- Part of a height gauge's fine feed. Pulled outward by a grip, it slides into mesh with a fixed gear and walks round it.
- Fixed gear: plastic, module 0.6, 20° pressure angle, 82 teeth, 2 mm thick. The tooth ends facing the pinion are pointed by vees 0.75 mm deep.
- Centre distance: 29.7 mm.
- Axial positions, from the slider's back: the gear spans 3.6 to 5.6 mm. The pinion must rest wholly between 0 and 3.6 mm, and moves out by 3 mm until its outer face meets a stop at 6.1 mm.
- Shaft: steel, with a knurled end 2.58 mm across and 2.5 mm long.
- Tooth force: about 3 N.
- It must find its mesh by feel, at any angle. 3,000 a year.

The centre distance fixes the tooth count: 2 x 29.7 / 0.6 - 82 = 17. The outside diameter is then 0.6 x 19 = 11.4 mm.

The stop at 6.1 mm and the 3 mm of travel put the outer face at 3.1 mm when at rest. A width of 2.5 mm leaves 0.5 mm to the gear and 0.6 mm to the slider, and matches the length of the shaft's knurl. The 2.5 mm bore is pressed on it.

Square tooth ends would often meet end to end. I mill a vee with 45° sides, 0.75 mm deep, into each gap on the outer face. The teeth become points that slide past those of the gear and turn the pinion into mesh. The points keep a flat, 0.07 mm wide at the pitch circle and about 0.2 mm near the tip; where it lands on a flat of the gear, a slight turn of the grip frees it.

The vees on both gears leave 1.0 mm of full flank in contact. With 3 N that is about 3 / (1.0 x 0.6 x 0.3) = 17 MPa at the tooth root, so brass C360, turned and hobbed, needs no hardening.

CAD program (build123d, mm):

```python
"""Fine pinion. z = 0 is its inner face, at rest 0.6 mm out from the slider's back; +z points outward."""

from math import acos, cos, degrees, pi, radians, sin, tan
from build123d import *

EDGE = 0.2
BACKLASH = 0.03
FINE_M = 0.6
FINE_TEETH = 17
FINE_W = 2.5
POINTING = 0.9
FINE_PINION, FINE_SEAT = [(FINE_M * (FINE_TEETH + 2), FINE_W)], 2.5
CUT = Mode.SUBTRACT


def polar(r, angle):
    return r * cos(radians(angle)), r * sin(radians(angle))


def length(steps):
    return sum(l for _, l in steps)


def flank(steps, start=0, edge=EDGE):
    """The (radius, z) corners of a stepped round piece, its outer edges chamfered."""
    radii, z, points = [0, *(d / 2 for d, _ in steps), 0], start, []
    for before, r, after, (_, l) in zip(radii, radii[1:], radii[2:], steps):
        points += [(r - edge, z), (r, z + edge)] if r - before > edge else [(r, z)]
        z += l
        points += [(r, z - edge), (r - edge, z)] if r - after > edge else [(r, z)]
    return points


def section(points, plane=Plane.XZ):
    with BuildSketch(plane) as sketch:
        with BuildLine():
            Polyline(points, close=True)
        make_face()
    return sketch.sketch


def stepped(steps, start=0, edge=EDGE):
    return section([(0, start), *flank(steps, start, edge), (0, start + length(steps))])


def teeth(module, count, backlash=BACKLASH):
    """A 20 degree involute wheel, one tooth on +x."""
    pitch, pressure = module * count / 2, radians(20)
    base, root, tip = pitch * cos(pressure), pitch - 1.25 * module, pitch + module
    half = lambda r: degrees((pi * module / 2 - backlash) / (2 * pitch) + tan(pressure) - pressure - tan(acos(base / r)) + acos(base / r))
    low, out = max(base, root), tip + 0.1 * module
    foot = half(low) * (1.15 if low > root else 1)
    with BuildSketch() as sketch:
        with BuildLine():
            for at in (360 * k / count for k in range(count)):
                for side in (-1, 1):
                    ThreePointArc([polar(r, at + side * half(r)) for r in (low, pitch, out)])
                    if low > root:
                        Line(polar(root, at + side * foot), polar(low, at + side * half(low)))
                Line(polar(out, at - half(out)), polar(out, at + half(out)))
                Line(polar(root, at + foot), polar(root, at + 360 / count - foot))
        make_face()
    return sketch.sketch


def pinion(steps, module, count):
    """A stepped blank with teeth cut in its largest step."""
    with BuildPart() as part:
        revolve(stepped(steps), Axis.Z)
        extrude(teeth(module, count), length(steps), dir=(0, 0, 1), mode=Mode.INTERSECT)
    return part.part


def pointing(count):
    """A vee along each gap of a fine-feed gear's face: the pointed teeth help the gears into mesh."""
    with BuildPart() as vee:
        with BuildSketch():
            SlotCenterToCenter(4 * FINE_M, 2 * POINTING)
        extrude(amount=0.15 - POINTING, taper=45)
    with BuildPart() as part, PolarLocations(FINE_M * (count + 2) / 2, count, 180 / count):
        add(vee.part)
    return part.part


with BuildPart() as part:
    add(pinion(FINE_PINION, FINE_M, FINE_TEETH))
    with Locations((0, 0, FINE_W)):
        add(pointing(FINE_TEETH), mode=CUT)
    Hole(FINE_SEAT / 2)

result = part.part
```
